Inside a sealed plastic enclosure on a survey boat, one carrier holds the control electronics, so that they can be wired on the bench and lifted out together. The enclosure measures 388 × 230 mm inside and has four M4 bosses at 340 × 180 mm. The pillars for its lid screws, 16 mm across, stand full height at 380 × 216 mm, and the sockets in its end walls reach 9 mm inward above the bosses. Taking its centre as datum, the M3 fixings are: autopilot at x −150 and −60, y 65; computer at x −160 and −50, y −25; modem at x −20 and 80, y −74; transceiver at x −20 and 80, y 74; and a circuit board at x 5 and 115, y ±40. All this weighs about 0.7 kg and sees 3 g, in dry but salty air, in 20 boats a year.

All the units fix in one plane, so a flat plate does the job without a bend. I cut it by laser from 5052 aluminium, which stands salty air uncoated.

It measures 360 × 200 mm, which leaves 14 mm at each end and 15 mm at each side for leads. Lifted out, it passes the sockets with 5 mm to spare at each end. The corners have a 6 mm radius and clear the pillars by 7 mm.

The load is small: 0.7 kg and the plate's own 0.4 kg at 3 g make 32 N over four bosses. The threads set the thickness instead. Two millimetres gives an M3 screw four turns, enough for these light units, and saves loose nuts under the plate.

Twelve M3 holes are tapped: eight for the four units and four for the board's standoffs. Four 4.5 mm holes take the M4 boss screws.

The part in CadQuery (millimetres):

```python
"""Control chassis."""

import cadquery as cq

CLEAR = {3: 3.4, 4: 4.5, 5: 5.5, 6: 6.6, 8: 9, 12: 12.5, 16: 16.5, 24: 24.5, 40: 40.5, 50: 50.5, 63: 63.5}
CASE_BOSSES = (340, 180)
CHASSIS = (360, 200, 2)
MODULE_EAR = 10
MODULES = {"charger": (120, 60, 30), "fuse block": (100, 50, 30), "converter": (100, 55, 25), "motor controller": (110, 55, 28), "contactor": (36, 44, 30),
           "autopilot": (80, 50, 20), "computer": (100, 80, 32), "modem": (90, 44, 25), "transceiver": (90, 44, 28)}
CONTROL_LAYOUT = [("autopilot", -105, 65), ("computer", -105, -25), ("modem", 30, -74), ("transceiver", 30, 74)]
BOARD_X = 60
BOARD_HOLES = (110, 80)


def corners(length, width):
    return [(x * length / 2, y * width / 2) for x in (-1, 1) for y in (-1, 1)]


def module_screws(layout):
    return [(x + end * (MODULES[kind][0] + MODULE_EAR) / 2, y) for kind, x, y in layout for end in (-1, 1)]


BOARD_SCREWS = [(BOARD_X + x, y) for x, y in corners(*BOARD_HOLES)]


def plate(length, width, t, corner):
    """A flat plate with round corners."""
    return cq.Workplane("XY").box(length, width, t, centered=(True, True, False)).edges("|Z").fillet(corner)


result = (
    plate(*CHASSIS, 6)
    .faces(">Z").workplane(origin=(0, 0, 0))
    .pushPoints(corners(*CASE_BOSSES)).hole(CLEAR[4])
    .faces(">Z").workplane(origin=(0, 0, 0))
    .pushPoints(module_screws(CONTROL_LAYOUT) + BOARD_SCREWS).hole(3)
)
```
